Each of a stator's twelve slots holds one side of two coils, which belong to different phases of a 600 V motor, and one piece per slot has to keep the wires in and the phases apart; that makes 72,000 a year. Neighbouring teeth stand at 30 degrees, and measured from the motor's axis along each tooth's centreline the slot liner's lips end at 27.35 mm, the wire starts at 28.1 and the lined floor is at 37.05, with the liner's flank 3.8 beside that centreline and a free lane 1.7 wide between the coils. The stack is 60 long, the coil heads stand up to 8.1 out of each end, a circuit board lies 8.7 out at one end, and the piece is pushed in endwise after winding, then varnished and held at up to 155 °C.

One T-shaped section does both jobs. Its wings lie under the liner's lips and shut the slot, and its web stands in the lane between the coils. The section is the same all along, so it is extruded and cut to length, which suits 72,000 pieces. PPSU stands 155 °C and the varnish.

The wings are 0.71 thick in the 0.75 between lips and wire, and follow the slant of the two teeth. The web is about 0.8 thick, leaving nearly 0.5 to the wire on each side so that it slides past uneven turns. It reaches to within 0.05 of the lined floor, so wires cannot cross behind it.

At 76 long it stands 8 out of each end of the stack. That parts the coil heads almost to their tops and stays 0.7 short of the board.

CAD program (CadQuery, mm):

```python
"""Slot wedge. Shuts a slot, and parts its two phases up to the tops of their heads."""

import math
import cadquery as cq

TEETH = 12
TOOTH_W = 6.5
SLOT_TOP = 26.8
SLOT_FLOOR = 37.6
LINER_T = 0.55
COIL_FROM = 28.1
WEDGE_T, WEDGE_L = 0.8, 76


def slope(angle):
    return math.tan(math.radians(angle))


HALF_SLOT = 180 / TEETH


def both_halves(corners):
    """Those corners, followed by their mirror image about the middle of the slot."""
    c, s = math.cos(math.radians(2 * HALF_SLOT)), math.sin(math.radians(2 * HALF_SLOT))
    far = [(x * c + y * s, x * s - y * c) for x, y in corners[-2::-1]]
    return [*corners, *far]


def wedge_outline():
    """A T: its wings lie under the liner's lips, and its web between the two coils of the slot."""
    under, over, flank, floor = SLOT_TOP + LINER_T + 0.02, COIL_FROM - 0.02, TOOTH_W / 2 + LINER_T + 0.05, SLOT_FLOOR - LINER_T - 0.05
    middle = lambda x, off=0: (x, x * slope(HALF_SLOT) - off)
    return both_halves([middle(under), (under, flank), (over, flank), middle(over, WEDGE_T / 2), middle(floor, WEDGE_T / 2), middle(floor)])[:-1]


wedge = cq.Workplane("XY").polyline(wedge_outline()).close().extrude(WEDGE_L)

result = wedge
```
